- Closes the back of a 21.5 inch upright touch screen and carries the whole 5 kg unit.
- Datum: middle of the screen; depths are measured back from its front face.
- Mount: VESA 100, four M4 threads on a 100 mm square, on the rearmost face.
- Front frame: opening about 309 × 517 mm. Eight screw bosses end at depth 17.5 mm, at (±149.7, ±110) and (±120, ±252).
- Inside: a computer board, 135 × 90 mm, centred, reaches depth 38 mm. Its three plugs go in from behind, within 60 × 16 mm round the middle.
- Heat: about 28 W from display and board, without a fan.
- Outside, at the lower edge: a camera with two M3 threads 44 mm apart, 244 mm below the middle, and an 8 × 5 mm lead between them.
- Load: 40 N pushed or pulled at the upper edge, 261 mm above the middle.
- 1,000 a year for five years; dealers remove and refit the unit.

Only the board needs the full depth, so the cover is a flat 2.5 mm plate with a hump in its middle. The hump is 210 × 300 mm at its back, 44 mm behind the screen's front. Its inner floor lies at 41.5 mm, 3.5 mm clear of the board's sockets.

Moulded ABS forms plate, hump, vents and mounts in one shot. The hump's flanks slope 25 degrees and meet the plate in a fillet, which stiffens the plate and releases easily.

A pull at the upper edge loads the two upper mounts with 40 × 311 / 100 = 124 N, or 62 N each. Dealers refit the screws, so brass M4 inserts go into 5.6 mm holes in bosses 12 mm across and 9 mm deep.

Two rows of thirteen slots, above and below the board, let warm air rise through. A 72 × 32 mm port admits the plugs with at least 6 mm to spare all round. Eight holes match the frame's bosses, and three near the lower edge take the camera's screws and lead.

The model, in build123d:

```python
"""Screen cover. The origin is the middle of the screen's front face; y runs up the screen and z toward the viewer, so depths are negative z.
The buttons, wheels and castors listed here belong to the robot that carries the screen, and don't shape the cover."""

import math
from dataclasses import dataclass, field
from functools import cached_property
from itertools import pairwise
from build123d import *

BODY_WALL = 3.5
THIN_WALL = 2.5
DRAFT = 1
LAP, LAP_PLAY = 4, 0.2  # half laps between front and rear shells
RIB_H, RIB_T = 10, 2
WELL_FLOOR = 2.5
SHELL_SCREW = 4.2
BUTTON_AT = (0, -168, 763)
STOP_AT, SOCKET_AT, SWITCH_AT = (0, 152, 1224), (0, 176, 422), (0, 204, 276)
RELEASE_AT = (0, 127, 1150)
SWITCH_RIM = (31, 25, 2.2)
SWITCH_TILT = 8
BEZEL_W = 314
BEZEL_H = 522
BEZEL_R = 9
COVER_Z, HUMP_W, HUMP_H, HUMP_Z = -17.5, 210, 300, -44
BEZEL_FIX = [(sx * x, sy * y) for sx in (1, -1) for sy in (1, -1) for x, y in ((149.7, 110), (120, 252))]
VESA = 100  # VESA MIS-D 100, M4
INSERT_HOLE = 5.6
FLOOR_CAMERA_Y = -244
FLOOR_CAMERA_BOLTS = 44
PORT_W, PORT_H = 72, 32  # opening for the screen's plugs
WHEEL_D = 140
TRACK = 380
CASTORS = [(s * x, y) for x, y in ((108, -164), (132, 145)) for s in (1, -1)]
CASTOR_D = 75
CASTOR_H = 100
CASTOR_TRAIL = 24
SWING_X = 144
PIVOT_Y = -83
PIVOT_Z = 50
DROOP, BUMP = 9, 7  # degrees
SIDES = (1, -1)  # the robot's left (+x) and right


def tan(degrees):
    return math.tan(math.radians(degrees))


def beyond(point, normal, gap=0):
    """All that lies past a plane, beginning gap before it."""
    plane = Plane(Vector(point) - Vector(normal).normalized() * gap, z_dir=normal)
    return Solid.make_box(4000, 4000, 2000, plane.shift_origin(plane.from_local_coords((-2000, -2000))))


def pin(start, way, length, d, draft=0.0):
    """A round pin that is d across at its start and widens by the draft."""
    plane = Plane(start, z_dir=way)
    return Solid.make_cone(d / 2, d / 2 + length * tan(draft), length, plane) if draft else Solid.make_cylinder(d / 2, length, plane)


def oblong(w, h, r):
    """A closed rectangle with round corners."""
    outline = Wire.make_rect(w, h)
    return outline.fillet_2d(r, outline.vertices())


def tapered(plane, length, near, far):
    """A drafted prism from the outline near, on the plane, to the outline far."""
    return Solid.make_loft([plane * near, plane.offset(length) * far], ruled=True)


def slot(plane, length, w, h, r, draft=1.0):
    """A drafted oblong prism that is w by h on the plane."""
    more = length * tan(draft)
    return tapered(plane, length, oblong(w, h, r), oblong(w + 2 * more, h + 2 * more, r + more))


def rounded(shape, radius, end):
    """The shape with its lowest (end = 0) or highest (-1) edges rounded."""
    return shape.fillet(radius, shape.edges().group_by(Axis.Z)[end])


def blended(body, boss, radius):
    """Both as one, with a fillet where the boss leaves the body."""
    whole = (body + boss).solid()
    return whole.fillet(radius, new_edges(body, boss, combined=whole))


def less(shape, *tools):
    for tool in tools:
        shape = Part(shape.solids()) - tool
    return Part(shape.solids())


@dataclass
class Moulding:
    """A moulded shell: outer less room, drawn from its mould along pull."""
    outer: Solid
    room: Solid
    pull: tuple
    rim: list  # what trims it from the core's side
    windows: list = field(default_factory=list)  # what trims, recesses or pierces it from the show side
    bosses: list = field(default_factory=list)  # what stands in the room
    pilots: list = field(default_factory=list)  # blind holes in the bosses
    lips: list = field(default_factory=list)  # tongues that stand on the rim
    slides: list = field(default_factory=list)  # openings across the pull
    drilled: list = field(default_factory=list)  # holes made after moulding
    patch: Solid = None  # a panel is only what lies inside this

    @cached_property
    def hollow(self):
        room = less(self.room, self.bosses) if self.bosses else self.room
        return room + self.pilots if self.pilots else room

    def part(self):
        with BuildPart() as shell:
            add(self.outer)
            if self.patch:
                add(self.patch, mode=Mode.INTERSECT)
            for tool in (*self.rim, self.hollow, *self.windows, *self.slides, *self.drilled):
                add(tool, mode=Mode.SUBTRACT)
            if self.lips:
                add(self.lips)
        return shell.part

    def lap(self, edge, wall, stations):
        """Half laps along the seam edge(station, depth under the skin). The tongue changes from front shell to rear shell at each station, so neither edge can pass the other."""
        pull, half = Vector(self.pull), wall / 2

        def strip(start, end, *outlines):
            def outline(lift, *depths):
                a, b = ([edge(start + (end - start) * k / 10, depth) + pull * lift for k in range(11)] for depth in depths)
                return Wire([Edge.make_spline(a), Edge.make_line(a[-1], b[-1]), Edge.make_spline(b[::-1]), Edge.make_line(b[0], a[0])])
            return Solid.make_loft([outline(*o) for o in outlines], ruled=True)

        for k, (a, b) in enumerate(pairwise(stations)):
            if k % 2 == (pull.Y > 0):
                self.lips.append(strip(a + 2, b - 2, (1, half + LAP_PLAY / 2, wall - 0.2), (-LAP, half + LAP_PLAY, wall - 0.3)))
            else:
                self.rim.append(strip(a + 1, b - 1, (-1, half - LAP_PLAY / 2, wall + 2), (LAP + 0.5, half, wall + 2)))

    def rib(self, skin, start, end):
        """A rib on the inside of a body shell, from start to end as seen along the pull."""
        pull, a, b = Vector(self.pull), Vector(start[0], 0, start[1]), Vector(end[0], 0, end[1])
        across = (b - a).normalized().cross(pull)
        roots = [p + (0, skin.height(p.Z, p.X, pull.Y, BODY_WALL), 0) for p in (a + (b - a) * (k / 16) for k in range(17))]
        corners = ((RIB_T / 2, 2), (0.4 * RIB_T, -RIB_H), (-0.4 * RIB_T, -RIB_H), (-RIB_T / 2, 2))
        self.bosses.append(Solid.make_loft([Wire.make_polygon([root + across * u + pull * v for u, v in corners]) for root in roots]))

    def screw_boss(self, tip, length, screw=SHELL_SCREW):
        """A boss from its tip to the wall, with the pilot hole of a thread-forming screw cored down to the wall."""
        self.bosses.append(pin(tip, self.pull, length + 12, 1.95 * screw, 0.6))
        self.pilots.append(pin(Vector(tip) - Vector(self.pull), self.pull, length + 1.2, 0.8 * screw, -0.5))

    def well(self, tip, length, d=9.4, bore=4.6, floor=WELL_FLOOR):
        """A sunk well whose floor, at tip, takes a screw or a panel fitting from outside."""
        tip, pull = Vector(tip), Vector(self.pull)
        self.bosses.append(pin(tip, pull, length + 18, d + 3.6, DRAFT))
        sunk = pin(tip + pull * floor, pull, length + 18, d, DRAFT)
        self.windows.append(sunk + pin(tip - pull, pull, floor + 2, bore, DRAFT) if bore else sunk)

    def hole(self, under, d, length=14):
        """A cored hole that starts in the room, at under."""
        return pin(under, self.pull, length, d, DRAFT)


def both(points):
    """Each point and its mirror image."""
    return [(s * x, *rest) for x, *rest in points for s in SIDES]


def grid(w, h, x=0, y=0):
    return [(x + sx * w / 2, y + sy * h / 2) for sx in SIDES for sy in SIDES]


def spot(point, out=(0, 0, 1), along=None):
    """A place whose z points out."""
    return (Plane(point, along, out) if along else Plane(point, z_dir=out)).location


def screen_cover():
    up = lambda z: Plane.XY.offset(z)
    w, rim = THIN_WALL, 2 * THIN_WALL + 0.2
    plate = slot(up(COVER_Z - w), w + 2, BEZEL_W - rim, BEZEL_H - rim, BEZEL_R - w)
    outer = blended(plate, slot(up(HUMP_Z), COVER_Z - HUMP_Z - 1, HUMP_W, HUMP_H, 16, 25), w / 2)
    room = rounded(slot(up(HUMP_Z + w), COVER_Z - HUMP_Z + 2, HUMP_W - 3.2, HUMP_H - 3.2, 14.4, 25), w / 2, 0)
    m = Moulding(outer, room, (0, 0, -1), [beyond((0, 0, COVER_Z), (0, 0, 1))])
    behind = lambda x, y: Plane((x, y, HUMP_Z + 4), (1, 0, 0), m.pull)
    m.windows.append([slot(behind(0, 0), 6, PORT_W, PORT_H, 4), *(slot(behind(12 * k, s * 118), 6, 3, 36, 1.4) for k in range(-6, 7) for s in SIDES)])
    m.windows.append([m.hole((x, y, COVER_Z + 1), 3.3, 5) for x, y in BEZEL_FIX])
    for x, y in grid(VESA, VESA):  # seats of the brass inserts
        m.bosses.append(pin((x, y, HUMP_Z + 9), m.pull, 8, 2 * INSERT_HOLE + 1, DRAFT))
        m.windows += [pin((x, y, HUMP_Z + 10), m.pull, 12, INSERT_HOLE), pin((x, y, HUMP_Z + 1), m.pull, 2, INSERT_HOLE - 0.4, 30)]
    m.windows.append([m.hole((x, FLOOR_CAMERA_Y, COVER_Z + 1), d, 5) for x, d in ((0, 11), *both([(FLOOR_CAMERA_BOLTS / 2, 3.3)]))])
    return m


UP = (0, 0, 1)
FRONT, BACK = (0, -1, 0), (0, 1, 0)
STOP, RELEASE, SOCKET, SWITCH = (spot(p, BACK, (1, 0, 0)) for p in (STOP_AT, RELEASE_AT, SOCKET_AT, SWITCH_AT))
ROCKER = SWITCH * Pos(0, 0, SWITCH_RIM[2] / 2) * Rot(0, SWITCH_TILT, 0)  # switched on


def named(piece, *numbers):
    return [f"{piece}-{k}" for k in numbers]


HANDS = ((1, 1, "left"), (2, -1, "right"))
BODIES = {"frame": ["Base plate-1"], "stop button": ["Stop button head-1"], "power button": ["Power button cap-1"], "release button": ["Release button cap-1"],
          "main switch": ["Main switch rocker-1"]}
JOINTS = []
for k, s, hand in HANDS:
    BODIES[f"{hand} swing arm"] = [f"Swing arm-{k}", f"Axle clamp-{k}", f"Hub motor stator-{k}", f"Buffer-{k}", *named("Pivot bush", 2 * k - 1, 2 * k),
                                   *named("Axle clamp screw", *range(4 * k - 3, 4 * k + 1))]
    BODIES[f"{hand} wheel"] = [f"Hub motor wheel-{k}"]
    JOINTS += [{"name": f"{hand} suspension", "type": "hinge", "on": "frame", "moves": f"{hand} swing arm", "at": [s * SWING_X, PIVOT_Y, PIVOT_Z], "axis": [1, 0, 0],
                "range": [-DROOP, BUMP], "holds_by": "load"},  # the floor holds it against its spring; below 0 the wheel is in a dip
               {"name": f"{hand} wheel", "type": "hinge", "on": f"{hand} swing arm", "moves": f"{hand} wheel", "at": [s * TRACK / 2, 0, WHEEL_D / 2], "axis": [1, 0, 0]}]
for k, (x, y) in enumerate(CASTORS, 1):
    BODIES.update({f"castor fork {k}": [f"Castor fork-{k}"], f"castor wheel {k}": [f"Castor wheel-{k}"]})
    JOINTS += [{"name": f"castor swivel {k}", "type": "hinge", "on": "frame", "moves": f"castor fork {k}", "at": [x, y, CASTOR_H - 8], "axis": [0, 0, 1]},
               {"name": f"castor wheel {k}", "type": "hinge", "on": f"castor fork {k}", "moves": f"castor wheel {k}", "at": [x, y + CASTOR_TRAIL, CASTOR_D / 2], "axis": [1, 0, 0]}]
JOINTS += [{"name": "stop button", "type": "slide", "on": "frame", "moves": "stop button", "at": STOP_AT, "axis": FRONT, "range": [0, 5]},  # it latches, and a twist frees it
           {"name": "power button", "type": "slide", "on": "frame", "moves": "power button", "at": BUTTON_AT, "axis": BACK, "range": [0, 2.5]},
           {"name": "release button", "type": "slide", "on": "frame", "moves": "release button", "at": RELEASE_AT, "axis": FRONT, "range": [0, 2.5]},
           {"name": "main switch", "type": "hinge", "on": "frame", "moves": "main switch", "at": tuple(ROCKER.position), "axis": UP, "range": [0, 2 * SWITCH_TILT]}]
ACROSS = (1, 0, 0)


def end(on, by, at, out, row=ACROSS, **more):
    return {"on": on, "by": by, "at": at, "out": out, "row": row, **more}


result = screen_cover().part()
```
